- Keeps a motor's power leads away from a turning brake disc. Distances run back from the mounting face.
- Brake: 76 mm across; fixed part from 40 to 66 mm, turning disc from 66.3 to 74 mm, 3,500 rpm.
- Housing: 106 mm bore up to a shoulder at 30.8 mm, then 103 mm. The flange's register ends at 29 mm.
- The winding's head begins at 78 mm.
- A lead bush 17 mm across stands 3 mm into the bore, on top at 45 mm.
- Leads: four of 2.4 mm and two of 1.5 mm, laid in from the front. Three more of 2.4 mm run behind the guard's floor, from the winding's connector round to the winding.
- The winding's connector, 6.4 × 14.2 × 20 mm, is held here at radius 44.8 mm, 75° round from the top. It has one ear, 2 mm thick, with a 2.9 mm tapping screw, driven from behind. The screw sits 11 mm beside the connector's middle, on the side away from the top, and 1.3 mm nearer the shaft.
- 400 V class, close to a class F winding.
- 3,000 a year.

Leads on one side and a spinning disc on the other call for a wall between them. The guard is a ring-shaped trough open to the front, about 11 mm wide round the brake's fixed part, whose floor runs on as a tube round the disc. The tube's bore is 78.5 mm, so 1.25 mm stays free, and it ends 1 mm short of the winding.

The rim is 1.6 mm thick and lies in the 1.8 mm between shoulder and flange, so it needs no screws. At the general tolerance of ISO 2768-m, ±0.2 mm each on the shoulder's depth and the register's length, that room could shrink to 1.4 mm, and the flange would then stand on the rim and not on the housing. So I ask the housing's designer to hold the shoulder's depth, 9.8 mm from the housing's front face, to ±0.05 mm, and the flange's designer to hold the register's length, 8 mm, to the same. That leaves at least 1.7 mm, which still takes a rim moulded 0.1 mm too thick. A notch in the skirt fits round the lead bush and stops the guard from turning.

It must insulate and stand the winding's heat, so I mould it in PPS with 40% glass. Walls of about 1.6 mm, with 1° of draft on the skirt and 0.7° on the tube, suit a mould that parts at the rim. The connector passes a window in the floor, and its screw bites into a 7 mm boss. A flat on the rim keeps the gate's mark off the housing.

The model, in CadQuery:

```python
"""Lead guard. z = 0 is the mounting face, distances back from it are negative, and the top is at +y. A trough for the power leads round the brake's magnet, and a tube that shuts the armature off from them. Its rim lies between the housing's shoulder and the flange."""

import math
import cadquery as cq

DRAFT = 1.5
SLOPE = math.tan(math.radians(DRAFT))
REGISTER_D = 106
REGISTER_LENGTH = 8
FLANGE_LENGTH = 21
POWER_AT = -45
LEAD_HOLE_D = 17
STACK_AT = -102
HEAD_LENGTH = 24
GUARD_WALL, GUARD_PLAY, GUARD_DRAFT, GUARD_FLOOR, GUARD_BORE, GUARD_GAP = 1.6, 0.2, 1, -61, 78.5, 1      # its tube ends this gap short of the winding head
GUARD_D, GUARD_NOTCH_FLARE, GUARD_BOSS_D, GUARD_BOSS_HEIGHT, GUARD_PILOT_D = 102.4, 5, 6, 7, 2.5
GUARD_GATE_FLAT = 52      # a flat on the rim keeps the gate's mark off the housing
SOCKET_SIZE = (6.4, 14.2, 20)
SOCKET_EAR = (-1.3, 11)
SOCKET_PLAY = 0.3
PHASE_SOCKET_RADIUS = 44.8
PHASE_SOCKET_ANGLE = 165


def polar(radius, angle):
    return radius * math.cos(math.radians(angle)), radius * math.sin(math.radians(angle))


def half_section(corners):
    """The (radius, z) section of a round piece, through (x, y) or (x, y, corner radius)."""
    section = cq.Sketch().polygon([corner[:2] for corner in [*corners, corners[0]]])
    for x, y, *radius in corners:
        if radius:
            section = section.reset().vertices(cq.selectors.NearestToPointSelector((x, y, 0))).fillet(radius[0])
    return section.reset()


def lean(depth):
    return abs(depth) * SLOPE


REGISTER_DEPTH = REGISTER_LENGTH + GUARD_PLAY + GUARD_WALL      # to the housing's shoulder; the rim needs this depth and the register's length within +-0.05
HEAD_FACE = STACK_AT + HEAD_LENGTH
GUARD_RIM, GUARD_BACK = -FLANGE_LENGTH - REGISTER_DEPTH, GUARD_FLOOR - GUARD_WALL
GUARD_SLOPE = math.tan(math.radians(GUARD_DRAFT))
GUARD_FOOT = GUARD_D / 2 - (GUARD_RIM - GUARD_BACK) * GUARD_SLOPE
GUARD_INSIDE = [(GUARD_D / 2 - GUARD_WALL, GUARD_RIM + GUARD_WALL), (GUARD_FOOT - GUARD_WALL, GUARD_FLOOR, GUARD_WALL / 4)]
PHASE_SOCKET = cq.Location((0, 0, 0), (0, 0, 1), PHASE_SOCKET_ANGLE) * cq.Location((PHASE_SOCKET_RADIUS, 0, GUARD_BACK))
GUARD_SCREW = (PHASE_SOCKET * cq.Location((*SOCKET_EAR, 0))).toTuple()[0][:2]


def guard_notch(reach):
    """The notch in the skirt in which the lead bush stands and keeps the guard from turning."""
    half, top = LEAD_HOLE_D / 2 + GUARD_PLAY, GUARD_RIM + 2 * GUARD_WALL
    foot_x, foot_y = polar(half, -GUARD_NOTCH_FLARE)
    foot_y += POWER_AT
    mouth_x = foot_x + (top - foot_y) * math.tan(math.radians(GUARD_NOTCH_FLARE))
    return (
        cq.Workplane("XZ", origin=(0, GUARD_BORE / 2, 0))
        .moveTo(foot_x, foot_y)
        .threePointArc((0, POWER_AT - half), (-foot_x, foot_y))
        .lineTo(-mouth_x, top)
        .lineTo(mouth_x, top)
        .close()
        .extrude(-(reach - GUARD_BORE / 2))
    )


def guard_openings():
    """The window of the phase socket, and the pilot hole of its screw."""
    window = cq.Workplane(cq.Plane(PHASE_SOCKET)).box(
        SOCKET_SIZE[0] + SOCKET_PLAY, SOCKET_SIZE[1] + SOCKET_PLAY, 2 * GUARD_WALL, centered=(True, True, False)
    )
    pilot = cq.Solid.makeCone(
        GUARD_PILOT_D / 2 - 0.05, GUARD_PILOT_D / 2 + 0.05, GUARD_WALL + GUARD_BOSS_HEIGHT, cq.Vector(*GUARD_SCREW, GUARD_BACK)
    )
    return window.union(cq.Workplane(obj=pilot))


rim, bore, end = REGISTER_D / 2 - GUARD_PLAY, GUARD_BORE / 2, HEAD_FACE + GUARD_GAP
taper = (GUARD_FLOOR - end) * GUARD_SLOPE / 1.5
section = half_section([
    *GUARD_INSIDE, (bore, GUARD_FLOOR), (bore + taper, end), (bore + GUARD_WALL + 0.2 - taper, end), (bore + GUARD_WALL + 0.2, GUARD_BACK, GUARD_WALL / 4),
    (GUARD_FOOT, GUARD_BACK, GUARD_WALL), (GUARD_D / 2, GUARD_RIM), (rim, GUARD_RIM), (rim, GUARD_RIM + GUARD_WALL),
])
boss = cq.Solid.makeCone(
    GUARD_BOSS_D / 2, GUARD_BOSS_D / 2 - lean(GUARD_BOSS_HEIGHT), GUARD_BOSS_HEIGHT, cq.Vector(*GUARD_SCREW, GUARD_FLOOR)
)
gate_flat = cq.Workplane("XZ", origin=(0, -GUARD_GATE_FLAT, 0)).rect(2 * REGISTER_D, 2 * REGISTER_D).extrude(REGISTER_D)

result = (
    cq.Workplane("XZ")
    .placeSketch(section)
    .revolve(360, (0, 0, 0), (0, 1, 0))
    .union(cq.Workplane(obj=boss))
    .cut(guard_notch(REGISTER_D))
    .cut(guard_openings())
    .cut(gate_flat)
)
```
